A low cart runs on four swivel casters that are taller than its floor plate is high, so each needs a raised mounting above an opening in the plate. With the swivel's axis and the plate's top as datum, the caster's own plate (96 across the cart, 70 lengthwise) has to bear at a height of 35.4. It takes M6 screws from below, on 78 x 52.

The opening is 108 square in 2.66 mm steel, and its edges may be notched. The caster sweeps a circle of 106. Neighbours leave 61 fore and aft of the axis and 50 to each side. The load is 800 N upward, up to 22 off the axis, indoors, and nobody can hold a nut from above once the cart is built. We use 1,600 a year.

A bridge with two legs does this with two bends. It is laser-cut from the same 2.66 mm S235 as the floor plate, and welded to it.

The legs' inner faces are 111 apart: that clears the swept circle by 2.5 a side, and stands the legs on solid plate just outside the opening. Their outer faces are 58 from the axis, within the 61 allowed. The bridge is 96 wide, like the caster's plate.

The wheel trails 22 from the axis, so the nearer leg takes up to 555 N. At the screw holes, 31 mm away, that is 17.2 N m. The section there is 96 less two holes of 8.7, so the stress is about 186 MPa, against 235.

The 8.7 holes take pressed-in M6 nuts, so the casters are screwed on from below. A 20 mm tab under each leg drops into a notch in the opening's edge. The tabs place the seat for welding and are 2.4 long, so they don't come through the plate.

CAD program (CadQuery, mm):

```python
"""Caster seat. Bridges an opening in the base, where two tabs place it; the caster bears on z = 0."""

import cadquery as cq

UNDERSIDE = 30
PLATE, PLATE_R = 2.66, 3.2  # 12 gauge
FLOOR = UNDERSIDE + PLATE
TAB_H = 2.4
CASTER_PLATE = (96, 70, 3)
CASTER_PITCH = (78, 52)
SEAT_SPAN = 111
SEAT_TAB = 20
WHEEL_D = 165
SHANK_FLATS = 13
ARM_T = 7.94
AXLE_Z = WHEEL_D / 2
ARM_TOP = AXLE_Z - SHANK_FLATS / 2
CASTER_H = ARM_TOP - ARM_T
CLINCH = {3: (6.3, 1.5, 4.2), 5: (8.7, 2, 6.4), 6: (11, 4, 8.7)}  # body diameter, height, shank
BOTH = (-1, 1)

half, foot = SEAT_SPAN / 2, FLOOR - CASTER_H

inside = (
    cq.Workplane("XY", origin=(0, 0, foot))
    .box(CASTER_PLATE[0], SEAT_SPAN, -foot, centered=(True, True, False))
    .edges("|X and >Z")
    .fillet(PLATE_R)
)
tabs = (
    cq.Workplane("XY", origin=(0, 0, foot))
    .pushPoints([(0, j * (half + PLATE / 2)) for j in BOTH])
    .rect(SEAT_TAB, PLATE)
    .extrude(-TAB_H)
)
seat = (
    cq.Workplane("XY", origin=(0, 0, foot))
    .box(CASTER_PLATE[0], SEAT_SPAN + 2 * PLATE, PLATE - foot, centered=(True, True, False))
    .edges("|X and >Z")
    .fillet(PLATE_R + PLATE)
    .cut(inside)
    .union(tabs)
    .faces(">Z")
    .workplane(origin=(0, 0, 0))
    .rarray(*CASTER_PITCH, 2, 2)
    .hole(CLINCH[6][2])
)

result = seat
```
